An adjusting screw raises and lowers a laminator's upper roller through a cast-iron bearing block, and this part links the two. The screw ends in a tip 7.97 mm across and 12 mm long, cross-drilled 2.5 mm, 7 mm below its shoulder. It enters the block through a 19 mm hole in the roof of a window 32 mm wide, 16 mm high and 24 mm from front to back, open at both faces. The part turns with the screw. It must lift the block by the roof, press it down by the floor, and leave 2 mm of free movement between. A knob wrung with 5 N m gives about 2.5 kN upward or 4 kN downward. The contacts are greased, and 800 parts are needed a year.

The part rubs on cast iron under load, so I choose brass, C360, which runs well on it when greased and turns easily from bar. It is 14 mm high in the 16 mm window, which gives the 2 mm of free movement.

For lifting, a rim 30 mm across and 3 mm thick catches the roof round its 19 mm hole and still slides in through the 32 mm window. For pressing, a 14 mm pad stands on the floor: 4,000 N on 154 mm² is 26 MPa. The small pad also keeps the friction's lever short, so the knob turns more easily.

The screw's tip sits in an 8 mm bore, 11 mm deep. That is 1 mm less than the tip's length, so thrust goes from its end straight into the collar's floor and spares the cross pin. The pin carries only the lift, 1.25 kN on each side, and the friction's twist. Its 2.5 mm hole crosses an 18 mm hub, slim enough to drill in one pass.

The part in FreeCAD (millimetres):

```python
"""Collar. A cup on the screw's tip: its rim lifts the take-up unit, its pad presses it down."""

import FreeCAD as App
import Part
from FreeCAD import Vector

WINDOW_H = 16
END_L = 12
COLLAR_PIN_D = 2.5
PIN_AT = 7
FREE_ZONE = 2  # the collar's play in the window
COLLAR_D, COLLAR_L, PAD_D, PAD_H, END_BORE, END_DEPTH = 30, WINDOW_H - FREE_ZONE, 14, 2, 8, 11
COLLAR_RIM_T, COLLAR_HUB_D = 3, 18  # the hub is slim enough to be cross-drilled in one pass
COLLAR_PIN_AT = PIN_AT + END_DEPTH - END_L

pin_hole = Part.makeCylinder(
    COLLAR_PIN_D / 2, COLLAR_D, Vector(-COLLAR_D / 2, 0, -COLLAR_PIN_AT), Vector(1, 0, 0)
)

down = Vector(0, 0, -1)
rim = Part.makeCylinder(COLLAR_D / 2, COLLAR_RIM_T, Vector(0, 0, 0), down)
top_edges = [e for e in rim.Edges if e.CenterOfMass.z > -0.01]
rim = rim.makeChamfer(0.5, top_edges)
hub = Part.makeCylinder(
    COLLAR_HUB_D / 2, COLLAR_L - PAD_H - COLLAR_RIM_T, Vector(0, 0, -COLLAR_RIM_T), down
)
pad = Part.makeCylinder(PAD_D / 2, PAD_H, Vector(0, 0, PAD_H - COLLAR_L), down)
bore = Part.makeCylinder(END_BORE / 2, END_DEPTH, Vector(0, 0, 0), down)

result = rim.multiFuse([hub, pad]).cut(bore).cut(pin_hole).removeSplitter()
Part.show(result)
```
